At the front of a robot joint, a 40 × 50 × 6 mm ball bearing stands 4 mm proud of the ring gear's face, with a shim of nominally 0.2 mm on its outer ring. The cap holds that outer ring against a 225 N pull and helps to centre it under 1.25 kN of side load. A 40 mm flange turns through the middle at up to 49 rpm, and its face, where a link is bolted, lies 7.5 mm ahead of the ring gear's. Behind the ring gear the housing offers eight M2.5 threads on a 55 mm circle, the first at 22.5°. Nothing may stand outside 60 mm diameter, because another link slides over it. Yearly need: 1,500.

Only the outer ring may be touched, and that shapes the inside. I turn the cap from 6061 tube, with the 50 mm seat and the rear face in one chucking so that they are square to each other. The seat is 4.2 mm deep: 4 for the bearing and 0.2 for the shim. Inside 46 mm the lip steps back another 0.25 mm and so stays off the inner ring. A 40.6 mm bore leaves 0.3 mm round the turning flange. At 6.5 mm long, the cap ends 1 mm behind the flange's face, so a link bolted there runs clear. Button heads, 4.7 mm across and 1.4 high, sink into notches 1.6 mm deep that run out through the rim, since at 60 mm there is no room for a closed counterbore. The notch edges and the front rim are chamfered, and the cap is anodised black.

The model, in build123d:

```python
"""Bearing cap, built along z from its front face (z = 0) to the rear face that meets the ring gear (z = 6.5).

CAP_AT, RING_AT and FRONT_BEARING_AT are depths behind the flange's face.
"""

from math import cos, radians, sin
from typing import NamedTuple
from build123d import *

EDGE = 0.3  # lead-in and edge chamfer
CLEARANCE = {2: 2.2, 2.5: 2.7, 4: 4.3}  # ISO 273 fine
CAP_AT = 1
RING_AT = 7.5
BAND_D = 60


class Bearing(NamedTuple):
    bore: float
    outside: float
    width: float


OUTPUT_BEARING = Bearing(40, 50, 6)  # 6708-2RS; C3, as the aluminium flange grows in it when warm
SHIM_T = 0.2  # nominal, on the bearing's outer ring
FLANGE_L = 9.5
CAP_L, CAP_CHAMFER, CAP_BORE = RING_AT - CAP_AT, 1.2, 40.6
LUGS = 8
LUG_ANGLE = 180 / LUGS
CAP_SCREW = 2.5
CAP_SCREW_R = 27.5
NOTCH_W, CAP_NOTCH_DEPTH, CAP_NOTCH_CHAMFER = 5.5, 1.6, 0.25
FRONT_BEARING_AT = FLANGE_L - OUTPUT_BEARING.width
RELIEF_D, RELIEF = 46, 0.25  # keeps the lip off the bearing's inner ring


def polar(r, angle):
    return r * cos(radians(angle)), r * sin(radians(angle))


def spaced(count, first=0):
    return [first + k * 360 / count for k in range(count)]


def half_section(outside, inside):
    """The (radius, z) points round a turned shape, with its chamfers cut."""
    corners = outside + inside[::-1]
    points = []
    for k, (d, z, *chamfer_size) in enumerate(corners):
        here = Vector(d / 2, z)
        for d2, z2, *_ in (corners[k - 1], corners[(k + 1) % len(corners)]) if chamfer_size else ():
            points.append(tuple(here + (Vector(d2 / 2, z2) - here).normalized() * chamfer_size[0])[:2])
        if not chamfer_size:
            points.append((d / 2, z))
    return points


def section(outside, inside):
    with BuildSketch(Plane.XZ) as sketch:
        with BuildLine():
            Polyline(*half_section(outside, inside), close=True)
        make_face()
    return sketch.sketch


def holes_at(radius, angles, z=0, from_rear=False):
    return Locations(*[Location((*polar(radius, a), z), (180 * from_rear, 0, 0)) for a in angles])


def open_notch(radius, width, angles, z):
    """Round a screw and on outward: a counterbore that runs out through the rim."""
    with BuildSketch(Plane.XY.offset(z)) as sketch:
        with Locations(*[Rot(0, 0, a) * Pos(radius + width / 2, 0) for a in angles]):
            SlotCenterToCenter(width, width)
    return sketch.sketch


LUG_ANGLES = spaced(LUGS, LUG_ANGLE)
CAP_SEAT = FRONT_BEARING_AT - SHIM_T - CAP_AT
CAP = (
    [(BAND_D, 0, CAP_CHAMFER), (BAND_D, CAP_L, 0.15)],
    [(CAP_BORE, 0, 0.2), (CAP_BORE, CAP_SEAT - RELIEF), (RELIEF_D, CAP_SEAT - RELIEF), (RELIEF_D, CAP_SEAT),
     (OUTPUT_BEARING.outside, CAP_SEAT), (OUTPUT_BEARING.outside, CAP_L, EDGE)],
)

with BuildPart() as cap:
    revolve(section(*CAP), axis=Axis.Z)
    extrude(open_notch(CAP_SCREW_R, NOTCH_W, LUG_ANGLES, 0), CAP_NOTCH_DEPTH, mode=Mode.SUBTRACT)
    extrude(open_notch(CAP_SCREW_R, NOTCH_W + 2 * CAP_NOTCH_CHAMFER, LUG_ANGLES, 0), 2 * CAP_NOTCH_CHAMFER, taper=45, mode=Mode.SUBTRACT)
    with holes_at(CAP_SCREW_R, LUG_ANGLES):
        Hole(CLEARANCE[CAP_SCREW] / 2)

result = cap.part
```
